- Guests turn it to set browning or heat on a toaster, and must see at a glance where it points.
- Heights are measured from the panel's label surface.
- Spindle: 6 mm, with a flat 1.5 mm from its axis, from 8 mm up to its tip at 16.5 mm. The flat faces away from the setting to be shown.
- Around the spindle: a 10 mm threaded bush up to 8 mm, and a nut, 16 mm across flats, up to 7 mm.
- The knob sits in a fixed trim ring: recess 43.6 mm in diameter, floor at 2 mm, rim at 5.5 mm.
- It pushes on from the front, without tools, and must not work loose. A spring-steel ring of 9.25 mm bore is available to clamp it.
- Warm, greasy hands; wiped daily.
- Two per toaster, 6,000 a year.

At 6,000 a year a mould pays, and it forms grip, pointer and spindle seat in one shot of ABS.

The knob is 42 mm across at the base, which leaves 0.8 mm in the trim ring, or 0.5 mm at the pointer, and tapers to 38.6 mm at the face for draft. It is 21 mm high. A raised pointer runs up the side and across the rim.

The inside is cored to walls of about 2.2 mm, which limits sink marks and makes room for the nut. The hub is thicker, about 3 mm at its root, so a faint sink mark can still show in the middle of the face; a fine texture in the mould hides it. The hub starts 6.3 mm inside the open end, so it stays clear of the nut and the bush.

The seat is 5.91 mm, slightly under the spindle, with a matching flat to carry the turning force. A 2 mm slit lets the hub spring open as it goes on. The steel ring round the hub then keeps it closed, so the grip doesn't depend on the plastic alone.

The part in CadQuery (millimetres):

```python
"""Knob. z = 0 is its open end, 2.7 mm above the label surface; z points to the face, and the pointer is toward +y."""

import math

import cadquery as cq

KNOB_R = 21
KNOB_FACE_R = 19.3
KNOB_H = 21
KNOB_WALL = 2.2
SPINDLE_D = 6
SPINDLE_FLAT = 1.5
HUB_R, HUB_Z, HUB_SEAT, HUB_SLIT = 4.8, 6.3, 7.5, (2, 11.5)  # inside the knob


def cone(r0, r1, h, at=(0, 0, 0)):
    return cq.Workplane(obj=cq.Solid.makeCone(r0, r1, h, cq.Vector(*at)))


def d_section(wp, d, flat_at):
    """A circle with a flat toward -y."""
    x = math.sqrt((d / 2) ** 2 - flat_at**2)
    return (
        wp.moveTo(-x, -flat_at)
        .lineTo(x, -flat_at)
        .threePointArc((0, d / 2), (-x, -flat_at))
        .close()
    )


def knob_outside():
    knob = cone(KNOB_R, KNOB_FACE_R, KNOB_H).faces(">Z").edges().fillet(1.5)
    pointer = (
        cq.Workplane("XY")
        .polyline([(-3.2, KNOB_R - 4), (3.2, KNOB_R - 4), (0.9, KNOB_R + 0.3), (-0.9, KNOB_R + 0.3)])
        .close()
        .extrude(KNOB_H, taper=0.8)
    )
    return knob.union(pointer)


under = KNOB_H - KNOB_WALL
hub_end_r = HUB_R - (under - HUB_Z) * math.tan(math.radians(1))
knob = (
    knob_outside()
    .cut(cone(KNOB_R - KNOB_WALL, KNOB_FACE_R - KNOB_WALL + 0.2, under))
    .union(cone(hub_end_r, HUB_R, under - HUB_Z, (0, 0, HUB_Z)))
    .edges(cq.selectors.BoxSelector((-20, -20, under - 0.1), (20, 20, under + 0.1), boundingbox=True))
    .fillet(0.6)
)

# at the springy end of the hub
seat_d, seat_flat = SPINDLE_D - 0.09, SPINDLE_FLAT - 0.04
seat = d_section(cq.Workplane("XY", origin=(0, 0, HUB_Z + 1)), seat_d, seat_flat).extrude(HUB_SEAT - 1)
flare = math.tan(math.radians(10))
mouth = d_section(cq.Workplane("XY", origin=(0, 0, HUB_Z)), seat_d + 2 * flare, seat_flat + flare)
lead_in = d_section(mouth.workplane(offset=1), seat_d, seat_flat).loft(ruled=True)

# a steel ring closes this slit on the spindle
slit = (
    cq.Workplane("XY", origin=(0, 0, HUB_Z))
    .rect(3 * HUB_R, HUB_SLIT[0])
    .extrude(HUB_SLIT[1], taper=1)
)

result = (
    knob.cut(seat)
    .cut(lead_in)
    .cut(cone(1.8, 1.7, under - HUB_Z - HUB_SEAT, (0, 0.5, HUB_Z + HUB_SEAT)))
    .cut(slit)
)
```
